The head of our welding press has a sheet hood with a service window in its upright front, through which a fitter reaches the cylinders' screws. I need something to close that window. It is 420 mm wide and 120 mm high, with corners of 10 mm radius. Around it, centred on it, are four M4 threads at 460 × 160 mm in the 3 mm hood. The flat front is 500 mm wide. There is no load beyond spatter, dust and the odd knock, but it comes off at service and one person should manage it. 20 a year.

Nothing loads this piece, so it is a flat sheet and no more. I cut it from 2 mm S235 by laser and paint it; it weighs about 1.5 kg, which one hand holds while the other turns the screws.

At 490 × 190 mm it overlaps the window by 35 mm on every side and stands 15 mm beyond the threads. That keeps spatter out without a gasket, and it still leaves 5 mm at each side of the hood's front. The four holes are 4.5 mm for M4. The corners have a 4 mm radius, so that they don't catch a sleeve.

CAD program (FreeCAD, mm):

```python
"""Hood cover."""

import FreeCAD as App
import Part
from FreeCAD import Vector

CLEAR = {3: 3.4, 4: 4.5, 5: 5.5, 6: 6.6, 8: 9, 10: 11, 12: 13.5, 16: 17.5, 20: 22}


def corners(wide, high, x=0, y=0):
    return [(x + i * wide / 2, y + j * high / 2) for i, j in ((1, 1), (-1, 1), (-1, -1), (1, -1))]


HOOD_COVER = (490, 190, 2)


def make_hood_cover():
    wide, high, thick = HOOD_COVER
    sheet = Part.makeBox(wide, high, thick, Vector(-wide / 2, -high / 2, 0))
    upright = [e for e in sheet.Edges if e.BoundBox.ZLength > thick / 2]
    sheet = sheet.makeFillet(4, upright)
    holes = [Part.makeCylinder(CLEAR[4] / 2, thick + 2, Vector(x, y, -1)) for x, y in corners(wide - 30, high - 30)]
    return sheet.cut(holes)


result = make_hood_cover()
Part.show(result)
```
